A robot vacuum of 5 kg runs into furniture at 0.3 m/s, and this strip guides its front bumper and ends the bumper's 3.5 mm backward travel. Taking the floor under the robot's centre as origin, with y ahead, it runs between the chassis at z 14.5 and a bottom cover whose top is at z 12.2, both 166 mm in radius, round four 4 mm chassis pegs at (±158, 33) and (±151, 61). It joins the bumper's lower edge, which has a radius of 176 round (0, 2), ends at y -5, is at z 14.5 up to y 100 and then rises at 7°, at eight bosses with 1.75 mm pilots for countersunk ISO 7050 ST2.2 × 9.5 screws with 3.8 mm heads, on radius 173.4, at 4, 29, 50 and 65° from the x axis on each side; blows also come from up to 60° off straight ahead, 18 mm sills pass under the nose, and 1,000,000 are needed a year.

The 2.3 mm gap between chassis and cover sets the thickness: 1.9 mm there, with 0.2 mm of play on each face. Ahead of y 100 the strip is a narrow band 2.1 mm thick that climbs with the bumper, so its underside is near z 22 at the nose and clears the sill.

Each peg runs in a fan-shaped slot that allows 3.5 mm straight back, and 3.4 to 3.5 mm in any direction within 60° of it. The slanted flanks centre the bumper again as it returns. A pad round each slot gives it solid material ahead, where the peg stops the blow of ½ × 5 × 0.3² = 0.23 J. How that spreads over four pegs is uncertain, so the strip needs an impact test. Countersinks keep the screw heads 0.25 mm below the face at their centres; the four on the 7° slope stand upright, so their front edges are only 0.02 mm below it. I mould it in PC-ABS for toughness, gated in the middle so that both ends fill alike.

The part in CadQuery (millimetres):

```python
"""Bumper strip. At the sides it runs between the chassis and the bottom cover; ahead of them it is narrow, and rises with the bumper."""

from math import cos, radians, sin, tan
import cadquery as cq


def both(*places):
    """The places and their mirror images on the left."""
    return [(side * x, y) for x, y in places for side in (1, -1)]


PLAY = 0.2
SMALL_CLEAR = 2.4
R = 175
BUMPER_END = -5
BUMPER_TRAVEL = 3.5
BAND_R = 176
BAND_CENTRE = (0, 2)
BAND_TOP = 27
CHIN_Y, CHIN_ANGLE = 100, 7  # from here the bumper's lower edge rises, and passes over a sill of 20
BUMPER_RIBS, BUMPER_RIB_R = (4, 29, 50, 65, 115, 130, 151, 176), 173.4
FLOOR = 14.5
FLOOR_R = 166
BUMPER_PEGS = both((158, 33), (151, 61))


def polar(radius, angle):
    return radius * cos(radians(angle)), radius * sin(radians(angle))


def fan_slot(peg, travel, start, end):
    """A slot round a peg of 4: the piece gives toward any blow within 60 degrees of ahead, and the flanks centre it again."""
    return (
        cq.Workplane("XY", origin=(*peg, start))
        .polyline([(0, 0)] + [polar(travel, angle) for angle in range(30, 180, 30)])
        .close()
        .offset2D(2.02)
        .extrude(end - start)
    )


def chin(y):
    """The height of the bumper's lower edge."""
    return FLOOR + max(y - CHIN_Y, 0) * tan(radians(CHIN_ANGLE))


STRIP_SCREWS = [polar(BUMPER_RIB_R, angle) for angle in BUMPER_RIBS]
STRIP_T, SINK_D, SINK_DEPTH = 2.1, 3.9, 0.25  # its countersinks, and how far the screws' heads lie under its face

bottom, top = FLOOR - STRIP_T, FLOOR - PLAY


def ring(inner_r):
    """The bumper's band, hollowed to the inner radius."""
    return (
        cq.Workplane("XY", origin=(0, 0, bottom))
        .moveTo(*BAND_CENTRE)
        .circle(BAND_R - 0.5)
        .moveTo(0, 0)
        .circle(inner_r)
        .extrude(BAND_TOP - bottom)
    )


# the narrow strip that follows the bumper's lower edge
strip = (
    cq.Workplane("YZ")
    .polyline([
        (BUMPER_END, bottom),
        (CHIN_Y, bottom),
        (R + 5, chin(R + 5) - STRIP_T),
        (R + 5, chin(R + 5)),
        (CHIN_Y, FLOOR),
        (BUMPER_END, FLOOR),
    ])
    .close()
    .extrude(R + 5, both=True)
    .intersect(ring(FLOOR_R + 4))
)

# the wider sides, between the chassis and the bottom cover
sides = (
    cq.Workplane("XY", origin=(0, BUMPER_END, bottom))
    .box(400, CHIN_Y - BUMPER_END, top - bottom, centered=(True, False, False))
    .intersect(ring(FLOOR_R - 3))
)
strip = strip.union(sides)

# lugs with the slots for the pegs
lugs = (
    cq.Workplane("XY", origin=(0, 0, bottom))
    .pushPoints([(x, y + 2) for x, y in BUMPER_PEGS])
    .rect(15, 14)
    .extrude(top - bottom)
    .edges("|Z")
    .fillet(3)
)
strip = strip.union(lugs)
for peg in BUMPER_PEGS:
    strip = strip.cut(fan_slot(peg, BUMPER_TRAVEL, bottom, FLOOR))

# countersunk screw holes
for x, y in STRIP_SCREWS:
    head = chin(y) - STRIP_T + SINK_DEPTH
    screw = (
        cq.Workplane("XZ", origin=(x, y, head))
        .polyline([
            (0, -1),
            (SINK_D / 2, -1),
            (SINK_D / 2, 0.25),
            (SMALL_CLEAR / 2, 1),
            (SMALL_CLEAR / 2, 3),
            (0, 3),
        ])
        .close()
        .revolve(360, (0, 0, 0), (0, 1, 0))
    )
    strip = strip.cut(screw)

result = strip
```
